The front of a laboratory machine needs a plate that shows its name, up to twelve letters 20 mm high and about 15 mm wide each, readable from across the room. It sits in the middle of a painted, flat rack panel 482.6 mm wide and 43.6 mm high, whose mounting slots begin 229 mm from the centre on both sides; nothing may reach behind the panel. It is wiped with alcohol, carries no load, and 20 are needed a year.

Twelve letters take 180 mm, and eleven gaps of 3 mm between them another 33, which makes 213. The plate is 233 long, which leaves 10 mm at each end; at 200 it would be 13 mm too short even without margins. A height of 34 gives the 20 mm letters 7 mm above and below, and shows nearly 5 mm of panel round them. The ends stay well away from the slots.

I laser-cut it from 1.5 mm aluminium 5052 and paint it dark, so that it stands out from the panel. The letters, 20 mm high with strokes 3 mm wide, are engraved 0.3 mm deep, through the paint down to the bright aluminium, where alcohol can't wipe them off. The machine's full name, reactive ion etcher, has 17 letters, five too many, so the plate says ION ETCHER. With the space between the words that fills ten of the twelve places, 177 mm. A moulded or cast badge would need a tool, which 20 pieces a year can't repay.

The plate has no holes. It is glued on, because screws would need holes in the panel and nuts behind it. The sheet is stiff enough to stay flat while the glue sets. Corners of 1 mm radius don't catch the cloth.

CAD program (build123d, mm):

```python
"""Name plate."""

from build123d import *

BADGE, BADGE_T = (233, 34), 1.5  # room for twelve letters
NAME, LETTER, LETTER_GAP, STROKE, ENGRAVE = "ION ETCHER", (15, 20), 3, 3, 0.3
STROKES = {  # each from key to key of a number pad, the lower number first: 1 is bottom left, 9 top right
    " ": "", "C": "17 79 13", "E": "17 79 46 13", "H": "17 39 46", "I": "28 79 13", "N": "17 37 39", "O": "17 39 79 13", "R": "17 79 46 69 35", "T": "28 79"}
ADD, CUT = Mode.ADD, Mode.SUBTRACT
MIDDLE = [(0, 0)]


def pad(w, h, z0, z1, r=0, spots=MIDDLE, on=Plane.XY, mode=ADD):
    """Rectangles with corner radius r, extruded from z0 to z1."""
    with BuildSketch(on.offset(z0)) as outline:
        with Locations(*spots):
            RectangleRounded(w, h, r) if r else Rectangle(w, h)
    extrude(outline.sketch, z1 - z0, dir=on.z_dir, mode=mode)


def slab(w, h, t, r=0):
    with BuildPart() as part:
        pad(w, h, 0, t, r)
    return part.part


def key_point(key):
    """A key of the number pad, as a point on the middle lines of a letter's strokes."""
    line, column = divmod(int(key) - 1, 3)
    return (column - 1) * (LETTER[0] - STROKE) / 2, (line - 1) * (LETTER[1] - STROKE) / 2


def engrave(name):
    """Cuts the name into the plate's face, through the paint."""
    half = STROKE / 2
    with BuildSketch(Plane.XY.offset(BADGE_T)) as outline:
        for k, letter in enumerate(name):
            with Locations(((k - (len(name) - 1) / 2) * (LETTER[0] + LETTER_GAP), 0)):
                for a, b in STROKES[letter].split():
                    (x0, y0), (x1, y1) = key_point(a), key_point(b)
                    right, left = (x1, x0) if y0 == y1 else (x0, x1)  # of the lower and the upper edge
                    Polygon((x0 - half, y0 - half), (right + half, y0 - half), (x1 + half, y1 + half), (left - half, y1 + half), align=None)
    extrude(outline.sketch, ENGRAVE, dir=(0, 0, -1), mode=CUT)


def make_name_plate():
    with BuildPart() as plate:
        add(slab(*BADGE, BADGE_T, 1))
        engrave(NAME)
    return plate.part


result = make_name_plate()
```
